Under a mop robot turns a plate that carries the floating pad ring. Heights count from the floor. It is screwed from below to four turntable bosses at 68 mm radius that end at 17.2 mm. The turntable's ring gear, 61 mm in outer radius, lies open below at 22.6 mm, and this plate must keep it in. Inside it stands a fixed round housing of 56 mm radius; eight 5 mm balls, centred at 19.7 mm, roll between the two.

Six magnets, 8 × 3 mm, at 76 mm radius hold the pad ring's steel plates, whose tops lie at 12 mm. Beside each, 9 mm to either side, two studs pass up through, one of them with a 5 mm head. Midway between magnets, six 4 mm lugs at 77 mm radius bring the torque, up to 0.07 N m in mopping and 0.2 N m at most. Ring and pad weigh 0.9 N dry. The ring slides 3 mm down and 1.5 mm up; its inner lip, 59.4 mm in radius, reaches up to 13 mm. Water drips past at 89 mm radius and must not reach the housing. 100,000 a year.

So many features on one plate point to injection moulding, and ABS keeps them in place with little shrinkage. The plate is 1.8 mm thick with its top at 17.2 mm, against the turntable's bosses. It ends at 82 mm radius, inside the falling water, with a small rim turned down.

A collar of 57.2 mm inner radius surrounds the fixed housing. It rises to 22.6 mm, where it keeps the ring gear in the turntable. It reaches down to 7 mm and passes inside the pad ring's lip with 0.4 mm to spare. Even with the ring 3 mm down, lip and collar overlap by 3 mm, so splashes stay outside.

The balls lie in eight 5.5 mm pockets let into the collar, and steady the plate against the housing. The magnets sit in hanging bosses and stand 0.2 mm proud, so the steel plates touch metal, not plastic.

The stud holes are 6.6 mm for the 5 mm heads, and the lug holes 4.9 mm. At 77 mm radius each lug passes 0.2/(6 × 0.077) = 0.4 N, and all six 2.6 N. At a friction of 0.3 that holds the ring back with 0.8 N, against its dry weight of 0.9 N, so at full torque it hardly sinks. In mopping, at 0.07 N m, the friction is 0.3 N and the ring follows the floor.

CAD program (build123d, mm):

```python
"""Chassis."""

from math import atan2, cos, degrees, radians, sin, tan
from build123d import *

def polar(r, angle, centre=(0, 0)):
    return centre[0] + r * cos(radians(angle)), centre[1] + r * sin(radians(angle))


def circle_of(r, count, first=0):
    return [polar(r, first + 360 * k / count) for k in range(count)]


def bearing_to(a, b):
    return degrees(atan2(b[1] - a[1], b[0] - a[0]))


WALL, RIB, DRAFT = 1.8, 1.2, 0.75
CLEAR_D = 2.9
DISH_Z = 7.5
DISH_WALL = 1.4
FLOAT_UP = 1.5
CARRIER_R = 56
RING_Z = 22.6
TABLE_SCREWS = circle_of(68, 4, 45)
BALL_D, BALL_Z = 5, 19.7
BALLS = circle_of(CARRIER_R + BALL_D / 2 + 0.08, 8, 22.5)
CHASSIS_R0, CHASSIS_R1, CHASSIS_TOP, CHASSIS_FOOT = CARRIER_R + 1.2, 82, BALL_Z - BALL_D / 2, 7
MAGNET_D, MAGNET_H, MAGNET_R, MAGNET_COUNT = 8, 3, 76, 6
MAGNETS = circle_of(MAGNET_R, MAGNET_COUNT)
DRIVE_LUGS, DRIVE_LUG_D = circle_of(MAGNET_R + 1, MAGNET_COUNT, 30), 4
PLATE_T = 1
STUD_X = 9
STUD_HEAD = (5, 1.2)
STUD_COLLAR = 0.6
PLATES = [Pos(*p) * Rot(0, 0, bearing_to((0, 0), p) + 90) for p in MAGNETS]
DISH_FLOOR = DISH_Z + DISH_WALL
PLATE_Z = DISH_FLOOR + STUD_COLLAR + FLOAT_UP
MAGNET_Z = PLATE_Z + PLATE_T
ABOVE = (Align.CENTER, Align.CENTER, Align.MIN)


def anticlockwise(points):
    area = sum(a[0] * b[1] - b[0] * a[1] for a, b in zip(points, [*points[1:], points[0]]))
    return list(points) if area > 0 else list(points)[::-1]


def outline(points, plane=Plane.XY):
    """A closed sketch through the points; a third number rounds that corner."""
    with BuildSketch(plane) as sketch:
        Polygon(*[p[:2] for p in anticlockwise(points)], align=None)
        for x, y, radius in (p for p in points if len(p) == 3):
            fillet(sketch.vertices().sort_by_distance((x, y, 0))[0], radius)
    return sketch.sketch


def turned(section, mode=Mode.ADD, start=0, arc=360):
    """Revolves a section of (radius, height) points about z."""
    return revolve(outline(section, Plane.XZ.rotated((0, 0, start))), Axis.Z, arc, mode=mode)


def posts(spots, root, tip, d, mode=Mode.ADD, draft=DRAFT):
    """Round bosses or cored holes, d across at the tip and wider at the root by the draft."""
    wide, high = d + 2 * abs(tip - root) * tan(radians(draft)), abs(tip - root)
    lower, upper = (wide, d) if tip > root else (d, wide)
    with Locations([(x, y, min(root, tip)) for x, y in spots]):
        return Cone(lower / 2, upper / 2, high, align=ABOVE, mode=mode)


def rounds(spots, z0, z1, d, mode=Mode.ADD):
    """Plain pins, or with Mode.SUBTRACT pin holes."""
    with Locations([(x, y, min(z0, z1)) for x, y in spots]):
        return Cylinder(d / 2, abs(z1 - z0), align=ABOVE, mode=mode)


def holes(spots, mouth, end, d, lead=0.3):
    """Pin holes with a lead-in at the mouth."""
    rounds(spots, mouth, end, d, Mode.SUBTRACT)
    posts(spots, mouth, mouth + (lead if end > mouth else -lead), d, Mode.SUBTRACT, draft=45)


def placed(place, spots):
    return [tuple((place * Pos(*p)).position)[:2] for p in spots]


def studs():
    return [spot for place in PLATES for spot in placed(place, [(STUD_X, 0), (-STUD_X, 0)])]


under, r0 = CHASSIS_TOP - WALL, CHASSIS_R0
with BuildPart() as chassis:
    turned([(r0 - 1, RING_Z), (r0 + WALL - 0.1, RING_Z), (r0 + WALL, CHASSIS_TOP), (CHASSIS_R1, CHASSIS_TOP, 1),
            (CHASSIS_R1, under - 1), (CHASSIS_R1 - RIB, under - 1), (CHASSIS_R1 - RIB, under), (r0 + WALL, under),
            (r0 + WALL - 0.1, CHASSIS_FOOT + 0.5), (r0 + WALL - 0.5, CHASSIS_FOOT), (r0 - 1, CHASSIS_FOOT)])
    posts(BALLS, CHASSIS_TOP, RING_Z, BALL_D + 3.3)
    turned([(0, RING_Z), (r0 + 0.1, RING_Z), (r0, CHASSIS_TOP - 0.5), (r0 + 0.15, CHASSIS_FOOT), (0, CHASSIS_FOOT)], Mode.SUBTRACT)
    posts(BALLS, RING_Z, CHASSIS_TOP, BALL_D + 0.5, Mode.SUBTRACT)
    rounds(TABLE_SCREWS, under, CHASSIS_TOP, CLEAR_D, Mode.SUBTRACT)
    posts(MAGNETS, under, MAGNET_Z + 0.2, MAGNET_D + 2.8)
    holes(MAGNETS, MAGNET_Z + 0.2, MAGNET_Z + MAGNET_H, MAGNET_D + 0.1)
    rounds(studs(), under, CHASSIS_TOP, STUD_HEAD[0] + 1.6, Mode.SUBTRACT)
    holes(DRIVE_LUGS, under, CHASSIS_TOP, DRIVE_LUG_D + 0.9)

result = chassis.part
```
